When our press pushes down with 209 kN, its cylinder pushes up with the same force. I need the nut that passes this force into the frame.

Datum is the underside of the frame's cylinder plate, structural steel with an 81 mm hole. The barrel comes down through the hole and ends 34 mm below the datum, with an M80 x 2 outer thread and a 1.5 mm chamfer at its end. Under it sits the flange of the ram's guide, 76 mm across and 4 mm thick, which should not be left exposed to knocks.

The table can be raised until it straddles the nut, and its plates are 134 mm apart. The nut is screwed on from below and tightened from the side, where there is open access. It must come off again for service after years in a damp workshop. One per press, 1,500 a year.

The nut presses upward on the plate, so its upper face and its thread carry everything.

It is 97 mm across. Inside its 1 mm chamfer and outside the 81 mm hole, 1,935 mm² of face is left, and 209 kN gives 108 MPa, which structural steel bears easily.

The height is 38 mm. That covers the 34 mm of barrel and the 4 mm flange, so the nut's lower face ends level with the flange and shields it. About 32.5 mm of thread engages. With half of that length as metal in shear, the stress is 209,000 / (π × 78.7 × 32.5 × 0.5) = 52 MPa.

It is turned from C45 hollow bar, which saves boring out a solid core. A 6 mm hole in the side, 4 mm deep, takes a hook spanner and leaves 4.5 mm of wall before the thread. The nut is blackened, since that adds almost no thickness to the thread. Blackening alone hardly keeps off rust, though, and in a damp workshop the nut could seize on the barrel. So its thread and upper face are coated with anti-seize paste before it is screwed on, and again each time it is refitted after service. A note in the model calls for this paste.

The model, in CadQuery:

```python
"""Ring nut. z = 0 is its lower face; its upper face, at z = 38, bears on the underside of the cylinder plate."""

import cadquery as cq

BARREL_D = 80
NUT_D, NUT_H = 97, 38
NUT_SPANNER = (6, 4)

spanner_d, spanner_depth = NUT_SPANNER

# for a hook spanner
spanner_hole = (
    cq.Workplane("XZ", origin=(0, NUT_D / 2, NUT_H / 2))
    .circle(spanner_d / 2)
    .extrude(spanner_depth)
)

# coat the thread and the upper face with anti-seize paste at every fitting
result = (
    cq.Workplane("XY")
    .circle(NUT_D / 2)
    .extrude(NUT_H)
    .edges("%CIRCLE")
    .chamfer(1)
    .faces(">Z")
    .workplane()
    .hole(BARREL_D)  # M80 x 2
    .cut(spanner_hole)
)
```
